This is the base of a tower that empties a robot vacuum; 100,000 a year. From the footprint's centre at floor level, y to the rear: an oval upper shell, 264 × 214 mm with 3 mm walls, joins on at z 163.5. A separate panel lines a front recess, 220 wide and 114 high, back to y −67.5, held by screws at (±70, −56, z 14) and (±98, −60.5, z 90). Behind the panel stands the dirt duct, 64 wide, its foot at z 30 and its rear face at y −41; it must be held forward against the panel's rubber mouth. An 800 W blower stands at y 22 on a 3 mm pad, its underside at z 38; its housing's screws are at (±42, 22 ±50, z 14). Under the blower a bridge, 48 × 28, reaches down to z 32, and a ring of exhaust filter foam lies round it with its underside at z 22. Two mains boards sit at x ±91 and z 14, with holes 44.5 × 69.9 and 43 × 79 apart. A C18 inlet snaps into a 27 × 19.5 cut-out, 2.5 thick, at the rear, z 26. Four 3 mm feet go underneath. The exhaust leaves here, and fingers must not reach live parts.

Mains boards and a hot exhaust share this space, so I mould it in flame-retardant ABS V0, floor and walls in one piece. That way every boss is placed by one tool. The floor is 3 mm thick; the walls grow from 3 mm at the rim to about 4 at the foot, because the inside has more draft than the outside. A tongue 3 mm high at the rim locates the upper shell.

The blower's pad rests on a ring 66 mm across that rises to z 35, braced by six ribs. Walls up to z 44 box in each mains board, to keep the exhaust and its dust off them; the boxes have screw posts for lids and notches for the leads.

The air leaves through 162 staggered holes in each side wall, from z 62 up, above the boxes. They are at most 2.8 mm across, too small for a finger, and together they open about 1,700 mm².

The mould opens upward. The recess, the inlet's seat and the vents lie across that direction, so slides form them. The two tall posts for the panel are cored from below to avoid sink marks, and webbed to the boxes.

The model, in build123d:

```python
"""Dock lower shell. Here the footprint's centre is at y 250, not y 0; z 0 is the floor, and +x is the tower's left."""

import math
from build123d import *

WALL = 2.5
DRAFT = 0.5
PILOT = 2.3
BOSS_D = 6.4
PILOT_DEPTH = 9
POST_D, POST_CORE = 7.2, 4.2  # tall bosses are cored from below
SIDES = (1, -1)  # left, right
DOCK_Y, DOCK_HALF, DOCK_CORNER, DOCK_CORNER_R, DOCK_WALL = 250, (132, 107), (52, 21), 78, 3
DOCK_Z = 3
SEAM_Z = 163.5
DOCK_FLOOR = DOCK_Z + DOCK_WALL
SEAM_LAP = 3
DOCK_CORE_DRAFT = 0.9
DOCK_FILLET = DOCK_WALL / 2
NICHE_X, NICHE_TOP, NICHE_R, NICHE_Y = 110, 114, 16, 180
NICHE_BACK = NICHE_Y + WALL
DOCK_VENT_D, DOCK_VENT_Z, DOCK_VENT_PITCH, DOCK_VENT_COLUMNS, DOCK_VENT_ROWS = 2.8, 62, 4.8, 25, 13
PANEL_SCREWS = [(-70, 194), (70, 194)]
DOCK_BOSS_Z = 14
PANEL_EARS, PANEL_EAR_Z = [(s * 98, 189.5) for s in SIDES], 90
BOX_X = 62.7
BOX_HALF = 47
BOX_WALL = 2.4
BOX_TOP = 44
BOX_SCREW = (84, 51)
BOX_NOTCH_X = 71.5
SUPPLY_PITCH = (44.5, 69.9)
SUPPLY_AT = (91, 250)
DOCK_BOARD_PITCH = (43, 79)
TURBINE_Y = 272
CAN_R = 58
CAN_FEET = [(s * 42, TURBINE_Y + t * 50) for s in SIDES for t in SIDES]
CRADLE_D = 66
CRADLE_TOP = 35
TURBINE_BRIDGE = (48, 28)
EXHAUST_Z = 22
RISER_Y = (184.2, 209)
INLET = (27, 19.5)
INLET_Z = 26
INLET_Y = 354.3


def rect(x0, x1, y0, y1, r=0):
    with BuildSketch() as outline:
        with Locations(((x0 + x1) / 2, (y0 + y1) / 2)):
            RectangleRounded(abs(x1 - x0), abs(y1 - y0), r) if r else Rectangle(abs(x1 - x0), abs(y1 - y0))
    return outline.sketch


def disc(d, *places):
    with BuildSketch() as outline:
        with Locations(*(places or [(0, 0)])):
            Circle(d / 2)
    return outline.sketch


def polygon(*corners):
    """Corners are (u, v), or (u, v, radius)."""
    points = [c[:2] for c in corners]
    if sum(a[0] * b[1] - a[1] * b[0] for a, b in zip(points, points[1:] + points[:1])) < 0:
        points.reverse()
    with BuildSketch() as outline:
        Polygon(*points, align=None)
        for c in corners:
            if len(c) > 2:
                fillet(outline.vertices().sort_by_distance((*c[:2], 0))[0], c[2])
    return outline.sketch


def prism(outline, start, end, along="z", taper=DRAFT, r=0):
    """Full size at start, drafted toward end, and rounded there with r. Along x the sketch shows (y, z), along y it shows (x, z)."""
    plane, way = {"z": (Plane.XY, 1), "x": (Plane.YZ, 1), "y": (Plane.XZ, -1)}[along]
    plane, length = plane.offset(way * start), way * (end - start)
    with BuildPart() as body:
        extrude(plane * outline, length, dir=plane.z_dir)
        if taper:
            neutral = Plane(plane.origin, z_dir=plane.z_dir * length)
            sides = lambda solid: [f for f in solid.faces() if abs(f.normal_at().dot(plane.z_dir)) < 0.5]
            add([solid.draft(sides(solid), neutral, taper) for solid in body.solids()], mode=Mode.REPLACE)
        if r:
            fillet(body.faces().group_by(Axis(plane.origin, plane.z_dir * length))[-1].edges(), r)
    return body.part


def pad(outline, start, end, along="z", taper=DRAFT, r=0):
    add(prism(outline, start, end, along, taper, r))


def pocket(outline, start, end, along="z", taper=DRAFT, r=0):
    add(prism(outline, start, end, along, taper, r), mode=Mode.SUBTRACT)


def plate(outline, start, end, along="z"):
    pad(outline, start, end, along, 0)


def pierce(outline, start, end, along="z"):
    pocket(outline, start, end, along, 0)


def ring(inner, outer, *places):
    return disc(outer, *places) - disc(inner, *places)


def screw_bosses(places, root, top, d=BOSS_D, pilot=PILOT, depth=PILOT_DEPTH, along="z"):
    pad(disc(d, *places), root, top, along)
    pocket(disc(pilot + 0.1, *places), top, top - math.copysign(depth, top - root), along, 0.6)


def dock_outline(grow=0):
    """An oval of eight arcs."""
    (a, b), (cx, cy), rc = DOCK_HALF, DOCK_CORNER, DOCK_CORNER_R
    front, side = (cx ** 2 + (b - cy) ** 2 - rc ** 2) / (2 * (b - cy - rc)), (cy ** 2 + (a - cx) ** 2 - rc ** 2) / (2 * (a - cx - rc))
    corner = Vector(cx, cy)
    p, q = (corner + (corner - centre).normalized() * (rc + grow) for centre in (Vector(0, b - front), Vector(a - side, 0)))
    m = corner + ((p + q) / 2 - corner).normalized() * (rc + grow)
    at = lambda v, s, t: (s * v.X, DOCK_Y + t * v.Y)
    with BuildSketch() as outline:
        with BuildLine():
            for s in SIDES:
                ThreePointArc(at(p, -1, s), (0, DOCK_Y + s * (b + grow)), at(p, 1, s))
                ThreePointArc(at(q, s, -1), (s * (a + grow), DOCK_Y), at(q, s, 1))
                for t in SIDES:
                    ThreePointArc(at(p, s, t), at(m, s, t), at(q, s, t))
        make_face()
    return outline.sketch


def dock_lean(z):
    """The tower widens upward by its draft."""
    return (z - SEAM_Z) * math.tan(math.radians(DRAFT))


def tower(inset, low, high):
    return prism(dock_outline(dock_lean(high) - inset), high, low)


def dock_room():
    """The lower shell's inside: more draft than outside, since the shell shrinks onto its core."""
    top = SEAM_Z + SEAM_LAP
    return prism(dock_outline(dock_lean(top) - DOCK_WALL), top, DOCK_FLOOR, taper=DOCK_CORE_DRAFT, r=DOCK_FILLET)


def niche(inset=0):
    x, top = NICHE_X - inset, NICHE_TOP - inset
    return prism(polygon((-x, -5), (x, -5), (x, top, NICHE_R - inset), (-x, top, NICHE_R - inset)), DOCK_Y - DOCK_HALF[1] - 3, NICHE_BACK, "y")


def dock_vents():
    """Staggered holes in the left wall."""
    places = [Pos(DOCK_Y + (i - DOCK_VENT_COLUMNS // 2) * DOCK_VENT_PITCH, DOCK_VENT_Z + k * 5) * Rot(0, 0, 90) for i in range(DOCK_VENT_COLUMNS) for k in range(DOCK_VENT_ROWS) if (i + k) % 2]
    return prism(disc(DOCK_VENT_D, *places), DOCK_HALF[0] + 1, 110, "x", 0.7)


def corners(pitch, x=0, y=0):
    return [(x + s * pitch[0] / 2, y + t * pitch[1] / 2) for s in SIDES for t in SIDES]


SUPPLY_SCREWS, DOCK_BOARD_SCREWS = corners(SUPPLY_PITCH, *SUPPLY_AT), corners(DOCK_BOARD_PITCH, -SUPPLY_AT[0], SUPPLY_AT[1])
TURBINE_AT = (0, TURBINE_Y)
DOCK_BACK = DOCK_Y + DOCK_HALF[1]
BOX_SCREWS = corners((2 * BOX_SCREW[0], 2 * BOX_SCREW[1]), 0, DOCK_Y)


def inlet_seat():
    return prism(rect(-INLET[0] / 2 - 3, INLET[0] / 2 + 3, INLET_Z - INLET[1] / 2 - 3, INLET_Z + INLET[1] / 2 + 3, 2), DOCK_BACK, INLET_Y, "y", 3)


def board_box(side, grow=0):
    return rect(side * (BOX_X - grow), side * 150, DOCK_Y - BOX_HALF - grow, DOCK_Y + BOX_HALF + grow)


vented = True

within = tower(DOCK_WALL / 2, DOCK_Z, SEAM_Z)
with BuildPart() as shell:
    add(tower(0, DOCK_Z, SEAM_Z))
    fillet(shell.edges().group_by(Axis.Z)[0], 1.5)
    plate(dock_outline(-DOCK_WALL / 2 - 0.1), SEAM_Z, SEAM_Z + SEAM_LAP)
    add(dock_room(), mode=Mode.SUBTRACT)
    add(niche(), mode=Mode.SUBTRACT)
    screw_bosses(SUPPLY_SCREWS + DOCK_BOARD_SCREWS + CAN_FEET + PANEL_SCREWS, DOCK_FLOOR, DOCK_BOSS_Z)
    pad(ring(CRADLE_D - 4.8, CRADLE_D, TURBINE_AT), DOCK_FLOOR, CRADLE_TOP)  # the blower's cradle
    for side in SIDES:  # ribs astride the blower's bridge
        y = TURBINE_Y + side * (TURBINE_BRIDGE[1] / 2 + 1.1)
        pad(rect(-28, 28, y - 1, y + 1), DOCK_FLOOR, CRADLE_TOP)
    with Locations(TURBINE_AT):
        with PolarLocations(0, 6):
            add(prism(rect(CRADLE_D / 2 - 1, CAN_R - 5, -0.8, 0.8), DOCK_FLOOR, EXHAUST_Z))
    for side in SIDES:  # they back the duct's foot against the mouth
        ramp = polygon((RISER_Y[1] - 1, DOCK_FLOOR), (RISER_Y[1] + 8, DOCK_FLOOR), (RISER_Y[1] + 8, 52), (RISER_Y[1] + 3, 52), (RISER_Y[1] - 1, 42))
        add(prism(rect(side * 18.7, side * 21.3, RISER_Y[1] - 0.1, RISER_Y[1] + 7.5), DOCK_FLOOR, 52) & prism(ramp, -30, 30, "x", 0))
    for side, notch in zip(SIDES, (5, 14)):  # walls keep the exhaust off the mains boards; the leads lie in notches under the lids
        add(prism(board_box(side, BOX_WALL) - board_box(side), DOCK_FLOOR, BOX_TOP) & within)
        pocket(rect(side * BOX_NOTCH_X - notch / 2, side * BOX_NOTCH_X + notch / 2, DOCK_Y - BOX_HALF - 4, DOCK_Y + BOX_HALF + 4), BOX_TOP, BOX_TOP - 4.5)
    for x, y in PANEL_EARS:  # posts that hold the top of the recess panel, webbed to the boxes
        pad(rect(x - 1.2, x + 1.2, y, DOCK_Y - BOX_HALF - 1), DOCK_FLOOR, BOX_TOP - 2)
    for places, top, d, core in ((BOX_SCREWS, BOX_TOP, POST_D, POST_CORE), (PANEL_EARS, PANEL_EAR_Z, 10.4, 7)):
        screw_bosses(places, DOCK_FLOOR, top, d)
        pocket(disc(core, *places), DOCK_Z, top - PILOT_DEPTH - 1.5)
    add(inlet_seat(), mode=Mode.SUBTRACT)
    pierce(rect(-INLET[0] / 2, INLET[0] / 2, INLET_Z - INLET[1] / 2, INLET_Z + INLET[1] / 2), DOCK_BACK - 8, DOCK_BACK, "y")
    if vented:
        holes = dock_vents()
        add([holes, holes.mirror(Plane.YZ)], mode=Mode.SUBTRACT)

result = shell.part
```
